Each of a drone's two flaps needs a horn that turns the push of a rod into hinge torque, eight a year in all. The flap is foam between 0.2 mm glass skins; 36 mm behind its hinge axis it is about 30 mm thick, and its upper face falls towards the rear by about 16° relative to the lower one. With that point on the lower face as datum, the rod's M3 ball link bolts on 26 mm forward and 20 mm below, its ball centre 4.5 mm beside the horn's face, and pulls or pushes fore and aft with up to about 150 N when the servo stalls at either end of its travel. It hangs in the airstream and rain.

Foam cannot hold 150 N on a small foot, so the horn grips both skins. A 36 × 26 mm base, 2 mm thick, is bonded to the lower skin. A tongue of 26 × 10 mm passes through the foam, and its top is cut to the slope of the upper skin so that it can be bonded there too.

The blade outside is 4 mm thick. It widens from a 9 mm eye with a 3.2 mm hole to 32 mm at the base. The ball pulls 6.5 mm to one side of the blade's middle, so the worst place is the neck beside the eye: about 150 × 6.5 / (9 × 4² / 6) = 41 MPa of bending and 150 / (9 × 4) = 4 MPa of direct pull, 45 MPa in all at stall, against about 42 MPa for PA12. So the horn as drawn can break when the servo stalls. Before it flies, the servo must be limited to half its stall torque, which brings the neck down to about 22 MPa and still gives the flap the 2.5 N m it needs, and the horn needs a pull test.

The sloped tongue and the blade stand at right angles to the base, on opposite sides of it. Sintering makes them in one piece with no tool. The round ends of base and tongue leave no sharp corners in the glass skin.

The model, in CadQuery:

```python
"""Flap horn."""

from math import copysign, radians, sqrt, tan
import cadquery as cq

FIT = 0.2  # play of small sintered sockets, on the diameter
EDGE_THICK = 0.008  # of the chord

# The wing: a straight-tapered panel along +y
NOSE = (45, 100)  # x of the leading edge at root and tip
CHORD = (460, 250)  # at root and tip
SPAN = 1590
THICK, HINGE = 0.15, 0.68  # as shares of the chord
CAMBER, INCIDENCE, HINGE_Z = 0.02, 3, -7.5

HINGE_GAP, NOSE_LAND, BEVEL_SPARE, LEAST_BEVEL = 1, 2, 2, 8
SKIN_T = 0.2
END_GAP = 3  # inboard of the flap and outboard of the outer aileron
MID_RIB_Y = 644
MID_RIB_T = 12
FLAP_END = MID_RIB_Y + MID_RIB_T / 2

# The flap: the part of the wing behind the hinge line, from Y0 to Y1
Y0, Y1 = END_GAP, FLAP_END - 2
UP, DOWN = 0, 35  # travel in degrees
LINK_Y = 368  # where its pushrod lies
LINK_COLLAR = 4.5
HORN_AFT, HORN_BASE, HORN_T, HORN_PIN = 36, (36, 26), 4, (-26, -20)
HORN_TONGUE = (26, 10)  # it passes through the foam to the upper skin


def station(y):
    """Leading edge and chord at y."""
    return [root + (tip - root) * y / SPAN for root, tip in (NOSE, CHORD)]


def skin(y, s):
    """A point of the skin: s squared is its share of the chord, and s is negative on the lower side."""
    nose, chord = station(y)
    u = s * s
    half = 5 * THICK * (0.2969 * abs(s) - 0.126 * u - 0.3516 * u**2 + 0.2843 * u**3 - 0.1015 * u**4)
    mean = 4 * CAMBER * u * (1 - u) - u * tan(radians(INCIDENCE))
    return cq.Vector(nose + chord * u, y, chord * (mean + copysign(half, s)))


def edge(y, side):
    """The upper (1) or lower (-1) corner of the trailing edge."""
    nose, chord = station(y)
    return cq.Vector(nose + chord, y, chord * (side * EDGE_THICK / 2 - tan(radians(INCIDENCE))))


def hinge_x(y):
    nose, chord = station(y)
    return nose + HINGE * chord


def hinge_place(y):
    """On the hinge line, with y along it."""
    return cq.Plane((hinge_x(y), y, HINGE_Z), (SPAN, hinge_x(0) - hinge_x(SPAN), 0), (0, 0, 1))


def corners(y):
    """The flap's section: nose land, upper bevel, trailing edge, lower bevel."""
    sides = []
    for side, travel in ((1, max(UP, LEAST_BEVEL)), (-1, DOWN)):
        land = cq.Vector(hinge_x(y) + HINGE_GAP, y, HINGE_Z + side * NOSE_LAND / 2)
        front, back = skin(y, side * sqrt(HINGE)), edge(y, side)
        slope, bevel = (back.z - front.z) / (back.x - front.x), side * tan(radians(travel + BEVEL_SPARE))
        rise = (front.z + slope * (land.x - front.x) - land.z) / (1 - slope * bevel)
        sides.append([land, land + cq.Vector(rise * bevel, 0, rise), back])
    return sides[0] + sides[1][::-1]


def underside():
    """The plane of the flap's flat lower face."""
    (*_, back, front, _), (*_, far, _) = corners(Y0), corners(Y1)
    return cq.Plane(front, back - front, (back - front).cross(far - front))


def horn_place():
    face, hinge = underside(), hinge_place(LINK_Y)
    foot = hinge.toWorldCoords((HORN_AFT, LINK_COLLAR + HORN_T / 2, 0))
    drop = cq.Vector(0, 0, (foot - face.origin).dot(face.zDir) / face.zDir.z)
    return cq.Plane(foot - drop, hinge.yDir.cross(face.zDir), face.zDir)


own = horn_place()
front, back = (own.toLocalCoords(corner) for corner in corners(own.origin.y)[1:3])

# The tongue ends just below the upper skin
above = (
    cq.Workplane("XZ")
    .polyline([
        (front.x, front.z - FIT / 2),
        (back.x, back.z - FIT / 2),
        (back.x, front.z + 1),
        (front.x, front.z + 1),
    ])
    .close()
    .extrude(HORN_TONGUE[1], both=True)
)
tongue = cq.Workplane("XY", origin=(0, 0, -SKIN_T)).slot2D(*HORN_TONGUE).extrude(front.z).cut(above)

# The blade, with the hole for the pushrod's pin
half_base = (HORN_BASE[0] - 4) / 2
outline = (
    cq.Sketch()
    .arc(HORN_PIN, 4.5, 0, 360)
    .segment((-half_base, -1), (half_base, -1))
    .segment((-half_base, -2), (half_base, -2))
    .hull()
)
pin = cq.Workplane("XZ").center(*HORN_PIN).circle(3.2 / 2).extrude(HORN_T, both=True)
blade = cq.Workplane("XZ").placeSketch(outline).extrude(HORN_T / 2, both=True).cut(pin)

base = cq.Workplane("XY", origin=(0, 0, -SKIN_T)).slot2D(*HORN_BASE).extrude(-2)

result = base.union(tongue).union(blade)
```
